- Takes a servo motor's shaft and drives the wave generator of a gearhead. Heights from the motor face.
- Motor shaft: plain, 8 mm across, 25 long; peak about 1 N m, up to 8,500 rpm.
- Side access for a 2.5 mm key at height 13. Room there is 38 mm across.
- Seal: 17 mm lip at about 22.6, with grease in front of it.
- Bearing: 15 mm bore, at 25 to 30.
- Coupling slider: 33.5 to 36.5, with a window 9 × 16 mm. The two faces that drive it, 9 mm apart, are each placed within ±0.01 mm.
- Cam: 8.2 mm bore, from 36.5 to 40.5, floating 0.1 mm sideways. A washer 1 mm thick and an 8 mm circlip follow it.
- About 80 N of thrust, either way.
- Angular play at the slider: no more than 0.7° in total.
- 1,500 hubs a year.

A plain shaft must be gripped by friction. The motor end is a 21 mm clamp, 9 long, slit on one side, with an M3 screw 6.8 mm off the axis at height 13. A 1 mm cross slit frees both jaws from the neck. At 3.3 kN the grip is 3.3 × 0.12 × 8 = 3.2 N m before losses, over three times the peak.

The bore is blind and reamed to height 26, so the shaft has 1 mm to spare and grease can't reach the motor.

The hub is turned from tempered 42CrMo4. The 17 mm seal neck, the 15 mm journal and the drive flats are ground last. Tempering leaves the neck at about 30 HRC, which is too soft for the seal: at 8,500 rpm the lip runs at 7.6 m/s, and that calls for 55 HRC. So the neck is induction hardened to at least 55 HRC before grinding, from height 21 to 24, and the hard layer is still 1 mm deep once ground. It ends 2.5 mm short of the cross slit and leaves 3.5 mm of tough wall round the bore, which is reamed after hardening. A shoulder and a circlip groove hold the bearing against thrust.

The flats are 8.97 mm apart and 11.8 long: 0.03 mm of play gives 2 × 0.03 / 11.8 = 0.0051 rad, or 0.29°. Each flat is held within ±0.005 mm. With every face at its limit, window and flats add 2 × 0.01 + 2 × 0.005 = 0.03 mm and the play doubles, to 0.58°. The 8 mm stub beyond carries the cam and its circlip.

The model, in FreeCAD:

```python
"""Input hub. z = 0 is its clamp end, 8.5 mm above the motor face; z points away from the motor."""

import FreeCAD as App
import Part
from FreeCAD import Vector
from math import radians, tan

ADAPTER_L = 22
REAR_L = 12
Z_REAR = ADAPTER_L
Z_SPLINE = Z_REAR + REAR_L
EDGE, LEAD = 0.5, 0.3  # outside chamfers and lead-ins
CLEAR = {3: 3.4, 4: 4.3}
POINT = 140
RECESS_L = 3.5
CBORE_D = 6
WAVE_SUNK = 0.5
Z_RIM = Z_SPLINE + RECESS_L - WAVE_SUNK
Z_WAVE = Z_RIM + WAVE_SUNK
CAM_LIP = 1
CAM_WEB = 4
SLIDER_T = 3
SLIDE = 0.03
DRIVE_AF, STUB_D = 9, 8
CAM_SEAT = SLIDER_T + CAM_LIP
CAM_FLOOR = SLIDER_T + CAM_WEB
Z_CAM = Z_WAVE - CAM_SEAT
WASHER_T = 1
CLIP_GROOVE_D = 7.6
CLIP_GROOVE_W = 0.9
BEARING_BORE = 15
BEARING_W = 5
Z_BEARING = 25
SNAP_GROOVE_W = 1.3
SHAFT_GROOVE_D = 14.4
JOURNAL_D = BEARING_BORE + 0.01
CLAMP_D, CLAMP_L, NECK_D, SHANK_D = 21, 9, 17, 14.8  # the neck is induction hardened to 55 HRC under the seal lip, then ground
CLAMP_SCREW = 3
CLAMP_OFFSET = 6.8
CLAMP_SEAT = 4
SLIT_W, CROSS_SLIT_W, CROSS_SLIT_PAST = 1.5, 1, 3.5
MOTOR_SHAFT_D, MOTOR_SHAFT_L = 8, 25
Z_ACCESS = 13
Z_HUB = Z_ACCESS - CLAMP_L / 2
HUB_SEAT = Z_BEARING - Z_HUB
HUB_GROOVE = HUB_SEAT + BEARING_W
HUB_DRIVE = Z_CAM - Z_HUB
HUB_STUB = HUB_DRIVE + SLIDER_T - 0.2  # the cam rests on the slider, clear of the flats
HUB_CLIP = HUB_DRIVE + CAM_FLOOR + WASHER_T
HUB_L = HUB_CLIP + 2
HUB_BORE_L = MOTOR_SHAFT_L + 1 - Z_HUB


def half_section(*corners):
    """Outline of a turned piece from corners (diameter, height), or (diameter, height, chamfer size)."""
    points = [Vector(d / 2, 0, z) for d, z, *_ in corners]
    outline = []
    for i, (_, _, *edge) in enumerate(corners):
        p = points[i]
        if edge:
            for q in (points[i - 1], points[(i + 1) % len(points)]):
                outline.append(p + (q - p).normalize() * edge[0])
        else:
            outline.append(p)
    return Part.Face(Part.makePolygon(outline + [outline[0]]))


def tip(d):
    """Length of a drill's point."""
    return d / 2 / tan(radians(POINT / 2))


def ream_drill(d, depth):
    """Diameter and depth of the drilled hole under a reamer."""
    return d - 0.2, depth + 0.6


def drilled_hole(*steps, sink=0):
    """A hole of steps (diameter, depth) that ends in the drill's point, with a 90 degree mouth of diameter sink."""
    z, corners = EDGE, [(0, EDGE)]
    if sink > steps[0][0]:
        z, corners = (steps[0][0] - sink) / 2, [*corners, (sink + 2 * EDGE, EDGE)]
    for d, depth in steps:
        corners += [(d, z), (d, -depth)]
        z = -depth
    corners.append((0, z - tip(d)))
    return half_section(*corners).revolve(Vector(0, 0, 0), Vector(0, 0, 1), 360)


# Slit clamp for the motor shaft, seal track, bearing journal, Oldham flats and the stub on which the cam floats
hub = half_section(
    (0, 0), (CLAMP_D, 0, EDGE), (CLAMP_D, CLAMP_L), (NECK_D, CLAMP_L), (NECK_D, HUB_SEAT, LEAD),
    (JOURNAL_D, HUB_SEAT), (JOURNAL_D, HUB_GROOVE), (SHAFT_GROOVE_D, HUB_GROOVE), (SHAFT_GROOVE_D, HUB_GROOVE + SNAP_GROOVE_W),
    (SHANK_D, HUB_GROOVE + SNAP_GROOVE_W), (SHANK_D, HUB_STUB, LEAD),
    (STUB_D, HUB_STUB), (STUB_D, HUB_CLIP), (CLIP_GROOVE_D, HUB_CLIP), (CLIP_GROOVE_D, HUB_CLIP + CLIP_GROOVE_W),
    (STUB_D, HUB_CLIP + CLIP_GROOVE_W), (STUB_D, HUB_L, LEAD), (0, HUB_L)).revolve(Vector(0, 0, 0), Vector(0, 0, 1), 360)

# 8 H7 for the motor shaft
bore = drilled_hole((MOTOR_SHAFT_D, HUB_BORE_L), ream_drill(MOTOR_SHAFT_D, HUB_BORE_L), sink=MOTOR_SHAFT_D + 2 * EDGE)
hub = hub.cut(bore.rotated(Vector(0, 0, 0), Vector(1, 0, 0), 180))

# Oldham flats
flat = (DRIVE_AF - SLIDE) / 2
for y in (flat, -flat - CLAMP_D):
    hub = hub.cut(Part.makeBox(CLAMP_D, CLAMP_D, SLIDER_T, Vector(-CLAMP_D / 2, y, HUB_DRIVE)))

# slit
hub = hub.cut(Part.makeBox(CLAMP_D, SLIT_W, CLAMP_L, Vector(0, -SLIT_W / 2, 0)))

# the cross slit frees both jaws
hub = hub.cut(Part.makeBox(CLAMP_D, CLAMP_D, CROSS_SLIT_W, Vector(-CROSS_SLIT_PAST, -CLAMP_D / 2, CLAMP_L)))

# clear in one jaw, tapped in the other
screw = drilled_hole((CBORE_D, CLAMP_D / 2 - CLAMP_SEAT), (CLEAR[CLAMP_SCREW], CLAMP_D / 2), (CLAMP_SCREW, CLAMP_D))
screw = screw.rotated(Vector(0, 0, 0), Vector(1, 0, 0), 90)
hub = hub.cut(screw.translated(Vector(CLAMP_OFFSET, -CLAMP_D / 2, CLAMP_L / 2)))

result = hub.removeSplitter()
Part.show(result)
```
